- Upper deck of a spraying drone's centre frame. Datum: its centre, x to the tail.
- Four arm brackets on the diagonals, each with four M4 screws 196 and 219 mm out, 21 mm either side of the diagonal. Each pushes inward with up to 1.2 kN.
- Walls below, 152 mm from centre on all sides: 2 mm thick, with 16 x 3 mm tabs at -80, 0 and 80.
- M3 posts at (-120, ±82), (±45, ±82), (83, ±48), (120, ±82), (0, ±138).
- Four M14 sockets at x 108, y ±20 and ±60.
- Masts at (120, ±125): three M3 screws on a 10 mm radius. Their leads' plugs, 9.2 mm over corners, pass at (96, ±125).
- A 120 mm square circuit board must lift out upward. A flat cover, x -140 to 90, y ±90, shuts that opening on a 3.5 mm wide, 2 mm thick foam band.
- Spray, fertiliser, hosing. 400 a year.

The bracket forces lie in the plate's plane, so a flat 3 mm sheet will do. At a 60 mm wide corner, less two screw holes, 1.2 kN over 51 x 3 mm is 8 MPa. Phenolic laminate doesn't corrode in fertiliser, and a router cuts outline, slots and holes without tooling.

Between the corners the edge is drawn in to a shallow hollow, which saves material outside the walls. The slots are 17.4 x 2.3 mm, so all twelve tabs find their places together.

The hatch is 148 mm square with 24 mm corners: room for the board and fingers, yet inside the ring of cover screws. Round it runs a rebate 4 mm wide and 1.3 mm deep. The cover can then be screwed down hard on the deck while the foam is squeezed from 2 to 1.3 mm, whatever the screw torque. The rebate's edge stays 2.3 mm from the nearest screw holes. The 12 mm lead holes let the plugs through.

CAD program (build123d, mm):

```python
"""Top plate."""

import math
from build123d import *

ARMS = (45, 135, 225, 315)  # rear right, front right, front left, rear left
CLEAR = {3: 3.4, 4: 4.5, 5: 5.5, 6: 6.6}
PLATE_T = 3
CORNER_R, CORNER_W, CORNER_ROUND, WAIST, WAIST_ROUND = 228, 60, 5, 148, 400
WALL_Y = 152
TAB_XS = (-80, 0, 80)
SLOT_L = 17.4
SLOT_W = 2.3
TRAY_SCREWS = [(x, side * y) for x, y in ((-120, 82), (-45, 82), (45, 82), (83, 48)) for side in (-1, 1)]
DECK_SCREWS = [(0, -138), (0, 138), (120, -82), (120, 82)]
HATCH_L, HATCH_W, HATCH_ROUND = 148, 148, 24
SEAL_T = 1.3
REBATE_W = 4
SOCKET_X = 108
SOCKET_YS = (-60, -20, 20, 60)
SOCKET_D = 14.3
MASTS = [(120, -125), (120, 125)]
MAST_LEAD_AT = (-24, 0)
MAST_LEAD_D = 12
MAST_SCREW_R = 10
LEG_XY = 130
LEG_R = LEG_XY * math.sqrt(2)
SEAT_SCREW_X = 12
FORK_W = 50
CHEEK_T = 8
FORK_SCREW_Y = (FORK_W - CHEEK_T) / 2
FORK_SCREW_R = 219
CUT = Mode.SUBTRACT


def sin(a):
    return math.sin(math.radians(a))


def cos(a):
    return math.cos(math.radians(a))


def tan(a):
    return math.tan(math.radians(a))


def turn(x, y, angle):
    return x * cos(angle) - y * sin(angle), x * sin(angle) + y * cos(angle)


def ring_of(r, count, start=0):
    return [turn(r, 0, start + 360 * k / count) for k in range(count)]


def outline(corners):
    """A sketch from corners (u, v), or (u, v, radius) where they are rounded."""
    points, joints, edges = [Vector(c[0], c[1]) for c in corners], [], []
    for k, (p, c) in enumerate(zip(points, corners)):
        a, b, r = (points[k - 1] - p).normalized(), (points[(k + 1) % len(points)] - p).normalized(), c[2] if len(c) > 2 else 0
        half = a.get_angle(b) / 2
        joints.append((p + a * (r / tan(half)), p + (a + b).normalized() * (r / sin(half) - r), p + b * (r / tan(half))) if r else (p,))
    for this, following in zip(joints, joints[1:] + joints[:1]):
        if len(this) == 3:
            edges.append(Edge.make_three_point_arc(*this))
        if (following[0] - this[-1]).length > 1e-6:
            edges.append(Edge.make_line(this[-1], following[0]))
    face = Face(Wire(edges))
    return face if face.normal_at().Z > 0 else -face


WALL_SIDES = (0, 90, 180, 270)  # tail, right, nose, left
UPPER_FORK_SCREWS = [(r, y) for r in (LEG_R + SEAT_SCREW_X, FORK_SCREW_R) for y in (-FORK_SCREW_Y, FORK_SCREW_Y)]
MAST_SCREWS = [(x + u, y + v) for x, y in MASTS for u, v in ring_of(MAST_SCREW_R, 3)]
MAST_LEADS = [(x + MAST_LEAD_AT[0], y + MAST_LEAD_AT[1]) for x, y in MASTS]
SPACERS = TRAY_SCREWS + DECK_SCREWS
TOP_HOLES = {CLEAR[4]: [turn(*p, a) for a in ARMS for p in UPPER_FORK_SCREWS], CLEAR[3]: SPACERS + MAST_SCREWS, MAST_LEAD_D: MAST_LEADS, SOCKET_D: [(SOCKET_X, y) for y in SOCKET_YS]}


def plate_sketch(holes):
    corners = [(*turn(*p, a), r) for a in ARMS for *p, r in ((CORNER_R, -CORNER_W / 2, CORNER_ROUND), (CORNER_R, CORNER_W / 2, CORNER_ROUND), (*turn(WAIST, 0, 45), WAIST_ROUND))]
    with BuildSketch() as plate:
        add(outline(corners))
        with PolarLocations(WALL_Y, len(WALL_SIDES)), Locations(*[(0, x) for x in TAB_XS]):
            SlotOverall(SLOT_L, SLOT_W, 90, mode=CUT)
        for d, places in holes.items():
            with Locations(*places):
                Circle(d / 2, mode=CUT)
    return plate.sketch


def hatch_sketch(margin=0):
    with BuildSketch() as hatch:
        RectangleRounded(HATCH_L + 2 * margin, HATCH_W + 2 * margin, HATCH_ROUND + margin)
    return hatch.sketch


with BuildPart() as part:
    extrude(plate_sketch(TOP_HOLES), PLATE_T)
    extrude(hatch_sketch(), PLATE_T, mode=CUT)
    extrude(Pos(0, 0, PLATE_T) * hatch_sketch(REBATE_W), -SEAL_T, mode=CUT)

result = part.part
```
